In a flat puppet, one link on the right side makes arm and leg follow a servo. Its datum is the servo horn's pin, a 3 mm sleeve; M3 screws of the arm's and the leg's cranks turn in the link 44 mm above and 44 mm below it on one straight line. All three cranks are 15 mm long and parallel, and small errors in their lengths must not jam them. The horn's hub, 7.2 mm across, is at the link's own level: its centre comes to 5.1 mm outward and 14.1 mm up from the pin at one end of the swing, and 8.6 mm outward and 12.3 mm down at the other. A stalled servo pushes with up to 33 N along the link, at the top of the swing; 20 links a year.

Three parallel cranks are one more than a link needs, and that is what would jam. Both ends get round 3.2 mm holes, and the middle gets a slot of 4 x 3.1 mm lying across the link. The sleeve then drives lengthwise with 0.1 mm of play, and can shift 0.5 mm either way across.

The hub is the other problem. At the top of the swing its edge comes to 1.5 mm from the line of pins, and my outer edge is at 4 mm. A round scallop 4 mm deep lets it pass with 1.5 mm to spare. A second scallop below the pin gives extra room at the other end of the swing.

To make up for the scallops, the middle bulges to 7.3 mm on the inner side, while the ends stay narrow. At the scallops 33 N runs 3.7 mm off the section's middle, which makes about 6 MPa with the direct pull, so routed 3 mm PVC is ample.

The part in CadQuery (millimetres):

```python
"""Right link."""

import cadquery as cq

LEFT, RIGHT = -1, 1
SHEET = 3
PIVOT_Y = 44
M3_HOLE = 3.2
HORN_PIN_SLOT = (4, 3.1)  # across the link, so that the horn, a third parallel crank, can't bind it
LINK_EDGE, LINK_END = 4, 49
LINK_CORNERS = {
    LEFT: [(LINK_EDGE, LINK_END, 2), (-5.3, LINK_END, 4), (-5.7, 22, 100), (-7.5, 0, 100), (-7.5, -LINK_END, 7), (LINK_EDGE, -LINK_END, 3.5)],
    RIGHT: [(LINK_EDGE, LINK_END, 3.5), (-4.3, LINK_END, 3.5), (-4.5, 25.5, 3), (-7.3, 21.5, 2), (-7.3, -20, 2), (-3.6, -25, 4),
            (-3.2, -LINK_END, 3.2), (LINK_EDGE, -LINK_END, 3.2)],
}
SCALLOPS_Y, SCALLOP_R, SCALLOP_DEPTH = (13.5, -15.5), 12.5, 4  # each is 18 long; they pass round the horn's hub
SPARE_HOLES, SPARE_HOLE = [(-3, 26), (-3, 36)], 1  # in the left link


def outline(corners):
    """A plate with straight sides and a radius at each corner."""
    plate = cq.Workplane("XY").polyline([(x, y) for x, y, _ in corners]).close().extrude(SHEET)
    for x, y, r in corners:
        plate = plate.edges("|Z").edges(cq.selectors.NearestToPointSelector((x, y, SHEET / 2))).fillet(r)
    return plate


side = RIGHT

scallops = (
    cq.Workplane("XY")
    .pushPoints([(LINK_EDGE - SCALLOP_DEPTH + SCALLOP_R, y) for y in SCALLOPS_Y])
    .circle(SCALLOP_R)
    .extrude(SHEET)
)
pin_slot = cq.Workplane("XY").slot2D(*HORN_PIN_SLOT).extrude(SHEET)

link = outline(LINK_CORNERS[side]).cut(scallops).cut(pin_slot)
link = (
    link.faces(">Z").workplane(origin=(0, 0, 0))
    .pushPoints([(0, PIVOT_Y), (0, -PIVOT_Y)])
    .hole(M3_HOLE)
)
if side == LEFT:
    link = link.faces(">Z").workplane(origin=(0, 0, 0)).pushPoints(SPARE_HOLES).hole(SPARE_HOLE)

result = link
```
